This part carries a robot vacuum's drive wheel, lets it swing 28 degrees and houses its gears; 200,000 a year serve left and right. Datum: the pivot axis at the arm's inner face, z outward.

- Motor: on the pivot, inward; 24.4 mm across, boss 6.4, two M2.5 threads 17 apart.
- Pivot bearings: 28.0 bores at z -0.2 to -3.2 and -14.6 to -17.6.
- Axle: 48 from the pivot, in two 4 x 8 x 4 bushes; 15 N at the tyre's middle, z -9.6. The hub is hollow, 48 wide, and its boss ends at z -8.75.
- Gears: 2 mm pins at 15 and 30; tip radii 12.4, 12.4 and, on the axle, 14.8, between z 2 and 12.4.
- A screwed lid closes it at z 12.8 and supports the pins' outer ends.
- A stop lies 17 above the axle, at z 4.4 to 11.6.

Hair and grit surround it.

Motor, pivot, gears and axle must stay in line, so one ABS moulding holds them all. It is symmetrical about the line from pivot to axle, and one mould serves both sides.

A sleeve, 27.8 mm outside and 24.6 inside, holds the motor and is itself the pivot. The tyre's middle lies between its two bearings, but the stop holds the arm 17.6 mm farther out, so the wheel's load does tip the arm sideways. The bearings' middles are 14.4 mm apart and take 15 × 17.6 / 14.4 = 18 N each, in opposite directions. On 28 × 3 mm that is 0.2 N/mm², which ABS bears easily.

The axle's boss reaches 8.6 mm into the hollow hub, which sets the bushes' middles 8.4 mm apart. The tyre pulls 3 mm beyond the inner one, which takes 15 × 11.4 / 8.4 = 20 N. Eight gussets and a ring carry that into the case.

The round end has a 17 mm radius, which clears the axle gear and meets the stop. Floor and rim are 1.6 and 1.3 mm thick. The gear pins are pressed into holes with closed ends, so they cannot creep out inward. Four bosses take the lid's screws.

The model, in build123d:

```python
"""Arm case."""

import math
from build123d import *

SIDES = (1, -1)  # right, left
DRAFT = 0.6  # degrees, on every moulded wall
CASE_WALL = 1.6  # gear cases
TIGHT, SNUG = 0.05, 0.012  # interference in plastic: of bushes and shafts, and of thin pins
SMALL_PILOT = 1.7
SMALL_BOSS = 4.6
MOTOR_SCREW_HOLE = 2.8
PINION = 12
WHEEL_TEETH = 48
FINE = 0.5
COARSE = 0.6
FIRST_X = FINE * (PINION + WHEEL_TEETH) / 2  # shafts along the arm, from its pivot
SECOND_X = 2 * FIRST_X
ARM_L = SECOND_X + COARSE * (PINION + WHEEL_TEETH) / 2
ARM_DEEP = 12.8
ARM_R = 17
ARM_LEVELS = ((2, 3.8), (4.1, 6.7), (7, 12.4))  # the three gear planes
ARM_SCREWS = [(x, s * y) for s in SIDES for x, y in ((23, 14), (37.5, 14.9))]
SLEEVE_D, SLEEVE_L = 27.8, 18.6
AXLE_BOSS = (-8.6, 3.8)
GEAR_PIN = 2
PIN_CAP = 4.2
WHEEL_MOTOR = (24.4, 30.8, 6.4, 1.5, 2, 6.5, 17)


def disc(d, x=0, y=0):
    return Face(Wire.make_circle(d / 2, Plane((x, y, 0))))


def discs(d, places):
    return [disc(d, *p[:2]) for p in places]


def outline(*corners):
    """A polygon; a third number rounds that corner."""
    face = Face(Wire.make_polygon([c[:2] for c in corners]))
    for x, y, r in (c for c in corners if len(c) > 2 and c[2]):
        face = face.fillet_2d(r, [face.vertices().sort_by_distance((x, y, 0))[0]])
    return face


def rect(x0, x1, y0, y1, r=0):
    return outline((x0, y0, r), (x1, y0, r), (x1, y1, r), (x0, y1, r))


def polar(r, angle):
    return r * math.cos(math.radians(angle)), r * math.sin(math.radians(angle))


def belt(*circles):
    """The taut outline round circles (x, y, r), listed anticlockwise."""
    ways = [math.degrees(math.atan2(b[1] - a[1], b[0] - a[0]) - math.acos((a[2] - b[2]) / math.dist(a[:2], b[:2]))) for a, b in zip(circles, circles[1:] + circles[:1])]
    on = lambda c, angle: Vector(*c[:2]) + Vector(*polar(c[2], angle))
    edges = []
    for k, c in enumerate(circles):
        start, end = ways[k - 1], ways[k - 1] + (ways[k] - ways[k - 1]) % 360
        edges += [Edge.make_three_point_arc(on(c, start), on(c, (start + end) / 2), on(c, end)), Edge.make_line(on(c, end), on(circles[(k + 1) % len(circles)], end))]
    return Face(Wire(edges))


def prisms(sketch, z0, z1, angle=DRAFT, true_at=None, plane=Plane.XY):
    """Extrusions from z0 to z1 that narrow toward z1. The sketch is their size at z0, or at true_at."""
    solids = []
    for face in (f for s in (sketch if isinstance(sketch, list) else [sketch]) for f in s.faces()):
        solid = Solid.extrude(Pos(0, 0, z0) * face, (0, 0, z1 - z0))
        if angle:
            sides = [f for f in solid.faces() if abs(f.normal_at().Z) < 0.5]
            solid = solid.draft(sides, Plane((0, 0, z0 if true_at is None else true_at), z_dir=(0, 0, z1 - z0)), angle)
        solids.append(plane.location * solid)
    return solids


def pad(*sizes, **more):
    add(prisms(*sizes, **more))


def pocket(*sizes, **more):
    add(prisms(*sizes, **more), mode=Mode.SUBTRACT)


def holes(d, places, z0, z1, **more):
    pocket(discs(d, places), z0, z1, 0, **more)


def pilots(d, places, mouth, bottom, **more):
    """Cored holes for thread-forming screws, at their size one diameter inside the mouth."""
    pocket(discs(d, places), mouth, bottom, true_at=mouth + math.copysign(d, bottom - mouth), **more)


def spun(*corners, at=(0, 0), start=0, arc=360):
    """A profile of (radius, z) corners revolved about an upright axis."""
    return Pos(*at) * Rot(0, 0, start) * Solid.revolve(Plane.XZ * outline(*corners), arc, Axis.Z)


def arm_outline(inset):
    return belt((0, 7.5, 6 - inset), (0, -7.5, 6 - inset), (ARM_L, 0, ARM_R - inset))


(a0, a1), (b0, b1), _ = ARM_LEVELS
with BuildPart() as case:
    pad(arm_outline(0), 0, ARM_DEEP, true_at=ARM_DEEP)
    pocket(arm_outline(1.3), ARM_DEEP + 1, CASE_WALL, true_at=CASE_WALL)
    pad(disc(SLEEVE_D + 3), 0, CASE_WALL, 0)
    pad(disc(SLEEVE_D) - disc(WHEEL_MOTOR[0] + 0.2), 0, -SLEEVE_L)  # holds the motor, and is the arm's pivot
    pad(discs(SMALL_BOSS - 0.4, ARM_SCREWS), 0, ARM_DEEP, true_at=ARM_DEEP)
    pad(disc(11.8, ARM_L), 0, AXLE_BOSS[0], 1.5)
    # Gussets and a ring, inside the hollow hub, carry the axle's boss out to the walls
    pad(disc(2 * ARM_R - 2.4, ARM_L) - disc(2 * ARM_R - 6, ARM_L), 0, -4)
    with BuildPart():
        pad([Pos(ARM_L, 0) * Rot(0, 0, a) * rect(5, ARM_R - 2, -0.9, 0.9) for a in range(0, 360, 45)], 0, AXLE_BOSS[0])
        add(spun((0, 0), (ARM_R - 1.5, 0), (ARM_R - 1.5, -3), (6.5, AXLE_BOSS[0] + 0.3), (0, AXLE_BOSS[0] + 0.3), at=(ARM_L, 0), start=20), mode=Mode.INTERSECT)
    pad(disc(11.6, ARM_L), CASE_WALL, AXLE_BOSS[1], 1.5)
    pad(disc(5, FIRST_X), CASE_WALL, a0 - 0.15, 0)
    pad(disc(4.2, SECOND_X), CASE_WALL, b0 - 0.15)
    pad(discs(PIN_CAP, [(FIRST_X, 0), (SECOND_X, 0)]), 0, -0.8)
    holes(GEAR_PIN - SNUG, [(FIRST_X, 0), (SECOND_X, 0)], 0.2, b0)  # the lid bears their other ends
    pocket(disc(GEAR_PIN, SECOND_X), b0, b0 - 1.5, true_at=b0 - 1.5)
    pocket(disc(5, ARM_L), *AXLE_BOSS, 1.5)
    for end, way in zip(AXLE_BOSS, SIDES):
        add(spun((0, end - way), (4.2, end - way), (4.2, end), (4 - TIGHT / 2, end + 1.2 * way), (4 - TIGHT / 2, end + 4 * way), (0, end + 4 * way), at=(ARM_L, 0)), mode=Mode.SUBTRACT)
    holes(WHEEL_MOTOR[2] + 0.1, [(0, 0)], -1, CASE_WALL + 1)
    holes(MOTOR_SCREW_HOLE, [(0, s * WHEEL_MOTOR[6] / 2) for s in SIDES], -1, CASE_WALL + 1)
    pilots(SMALL_PILOT, ARM_SCREWS, ARM_DEEP, CASE_WALL)

result = case.part
```
